Keep mud and spray from two wheels out of a robot's body. The liner lies on the chassis side and roofs the tyres; one shape should serve left and right. Sizes: out from the chassis side, along from the robot's middle, up from the ground.

- Tyres: 330 mm in diameter, centred 107 out, ±212.7 along, 165 up.
- Body shell, inside: 164.8 out, ±427.8 along, corners cut 100 mm at 45 degrees. A sponge edge seal fills a 4 to 5 mm gap.
- Chassis side: 120 to 215 up; beyond ±280 its lower edge rises to 145 at ±425.4. The liner closes its windows, 94 × 56 at (±56, 169) and 94 × 44 at (±345, 175); the aerials pass through the latter.
- Standing on it: plates 108 × 86 with 20 mm corner radii at ±215.2, 165 up; skid ends up to 135 up, at ±278 to 295; M6 heads at ±128, 181 and 202 up.
- M5 nuts: (0, 206), (±330, 143), (±405, 158), (±405, 206); guard pillars (±120, 132), (±292, 206).
- 92 mm fans or vents, M4 on 82.5 mm, at (±362, 290); M12 aerials at (±376, 180), whose 12.5 mm openings pass a plug.
- 60 a year.

A vacuum-formed tub would need a tool for 60 pieces a year. One wall and one roof do the job, so I cut the blank from 2 mm ABS by laser and bend it once, hot, with a 4 mm inside radius. ABS doesn't rust and gives when a stone hits it.

The roof's underside is at 358 mm, 28 mm above the tyres. Its outline follows the shell at 4.5 mm, where the sponge seal closes the gap. The outline is symmetrical end to end, so the same piece turned round fits the other side.

The wall is notched round the motor plates, with 2 mm above them and 4 mm at their ends, and round the skid ends. Two upright slots 18 mm wide, one round each pair, clear the M6 heads, so that the sheet lies flat on its sealant. Screw holes are 7.5 mm for M5, because ABS grows more with heat than the steel behind it; only the middle one is 5.5 mm, and locates the sheet, which grows from there toward both ends. 30 K moves the ABS 0.7 mm against the steel at the outer pillars and 0.3 mm at the inner ones, where round 5.5 mm holes would leave 0.25 mm, and the wall would bow. So the four pillar holes are slots 5.5 mm high and 7.5 mm long, lying lengthwise, which leave 1.25 mm each way. Fans and vents get 88.2 mm openings.

CAD program (OpenSCAD, mm):

```openscad
// Wheel liner, drawn on the robot's left. x points out from the robot's middle, so the chassis side is at x = 160; y runs along, and z up from the ground.

$fn = 96;
eps = 0.1;

SHEET = 3.2;
HOT_BEND_R = 4;
CLEAR_4 = 4.5;  // ISO 273 medium holes
CLEAR_5 = 5.5;
TYRE_D = 330;
AXLE_Z = TYRE_D / 2;
CHAIN_PITCH = 12.7;
CHAIN_LINKS = 98;
TEETH = 31;
WHEELBASE = (CHAIN_LINKS - TEETH) / 2 * CHAIN_PITCH;
SKID_END = [80, 135];
TUB_HALF = 160;
FLOOR_Z = 120;
FLOOR_END = 280;
RAMP_TOP = 145;
WINDOW_R = 12;
PLATE_L = 108;
PLATE_W = 86;
SLACKEN = 1.5;
TAKE_UP = 6.5;
SLOT_Y = WHEELBASE / 2 + (TAKE_UP - SLACKEN) / 2;
TRIM = 2;  // liners and guards are plastic; the wide holes let it grow with heat
TRIM_HOLE = 7.5;
TRIM_GAP = 2;
ROOF_Z = 360;
LEG_BOLT_RELIEF = 18;
EDGE_GAP = 4.5;
BOTH = [1, -1];
MIDDLE_SCREW = [0, 206];
LINER_SCREWS = [for (e = BOTH, p = [[330, 143], [405, 158], [405, 206]]) [e * p[0], p[1]]];
GUARD_PILLARS = [for (e = BOTH, p = [[120, 132], [292, 206]]) [e * p[0], p[1]]];
FAN_BORE = 88.2;
FAN_SCREWS = 82.5;
VENT_Y = 362;
VENT_Z = 290;
AERIAL_Y = 376;
AERIAL_Z = 180;
AERIAL_HOLE = 12.5;
SHELL_HALF = 328;
SHELL_END = 431;
FACET = 102;
CREASE_Z = 376;
PROFILE = 38.1;
LENGTH = 927;
TUB_END = LENGTH / 2 - PROFILE;
LEG_Y = 128;
LEG_BOLT_Z = [181, 202];

module rounded_rectangle(size, r) {
    offset(r = r) square([size[0] - 2 * r, size[1] - 2 * r], center = true);
}

// A slot along x, by the distance between its centres and its width.
module slot(centres, width) {
    hull() for (e = BOTH) translate([e * centres / 2, 0]) circle(d = width);
}

module at_both_ends(y, z) {
    for (e = BOTH) translate([e * y, z]) children();
}

// The room inside the shell's upright walls, less a gap.
module inside_shell(gap) {
    wide = SHELL_HALF - SHEET - gap;
    long = SHELL_END - SHEET - gap;
    corner = FACET - (SHEET + gap) * (2 - sqrt(2));
    linear_extrude(CREASE_Z)
        polygon([
            [wide, corner - long], [wide, long - corner],
            [wide - corner, long], [corner - wide, long],
            [-wide, long - corner], [-wide, corner - long],
            [corner - wide, -long], [wide - corner, -long]
        ]);
}

// Everything below and outward of the bend's centre, grown by r.
module under_bend(r) {
    bend = HOT_BEND_R + TRIM;
    offset(r = r)
        translate([TUB_HALF + bend, 0])
            square([SHELL_HALF, ROOF_Z - bend]);
}

// A wall on the chassis's left side and a roof over its tyres.
module wheel_well() {
    rotate([90, 0, 0])
        linear_extrude(2 * SHELL_END, center = true)
            intersection() {
                difference() {
                    under_bend(HOT_BEND_R + TRIM);
                    under_bend(HOT_BEND_R);
                }
                translate([TUB_HALF, FLOOR_Z])
                    square([SHELL_HALF - TUB_HALF, ROOF_Z - FLOOR_Z]);
            }
}

// The openings in the wall, with y along and z up.
module wall_openings() {
    for (e = BOTH)
        polygon([
            [e * FLOOR_END, FLOOR_Z], [e * FLOOR_END, FLOOR_Z - 1],
            [e * TUB_END, FLOOR_Z - 1], [e * TUB_END, RAMP_TOP]
        ]);
    // round motor plates, skids and their welds
    at_both_ends(SLOT_Y, AXLE_Z - PLATE_W / 2)
        rounded_rectangle([PLATE_L + 4 * TRIM_GAP, 2 * (PLATE_W + TRIM_GAP)], WINDOW_R);
    at_both_ends(FLOOR_END, FLOOR_Z)
        rounded_rectangle([
            2 * (WHEELBASE / 2 + SKID_END[0] + 4 * TRIM_GAP - FLOOR_END),
            2 * (SKID_END[1] + 3 * TRIM_GAP - FLOOR_Z)
        ], 6);
    at_both_ends(VENT_Y, VENT_Z) {
        circle(d = FAN_BORE);
        for (i = BOTH, j = BOTH)
            translate([i, j] * FAN_SCREWS / 2) circle(d = CLEAR_4);
    }
    at_both_ends(AERIAL_Y, AERIAL_Z) circle(d = AERIAL_HOLE);
    at_both_ends(LEG_Y, (LEG_BOLT_Z[0] + LEG_BOLT_Z[1]) / 2)
        rotate(90) slot(LEG_BOLT_Z[1] - LEG_BOLT_Z[0], LEG_BOLT_RELIEF);
    // the middle screw locates the liner
    translate(MIDDLE_SCREW) circle(d = CLEAR_5);
    for (p = LINER_SCREWS) translate(p) circle(d = TRIM_HOLE);
    // slots lie lengthwise, so that it can grow from the middle
    for (p = GUARD_PILLARS) translate(p) slot(TRIM_HOLE - CLEAR_5, CLEAR_5);
}

module liner() {
    difference() {
        intersection() {
            wheel_well();
            inside_shell(EDGE_GAP);
        }
        translate([TUB_HALF - eps, 0, 0])
            rotate([90, 0, 90])
                linear_extrude(TRIM + 2 * eps)
                    wall_openings();
    }
}

liner();
```
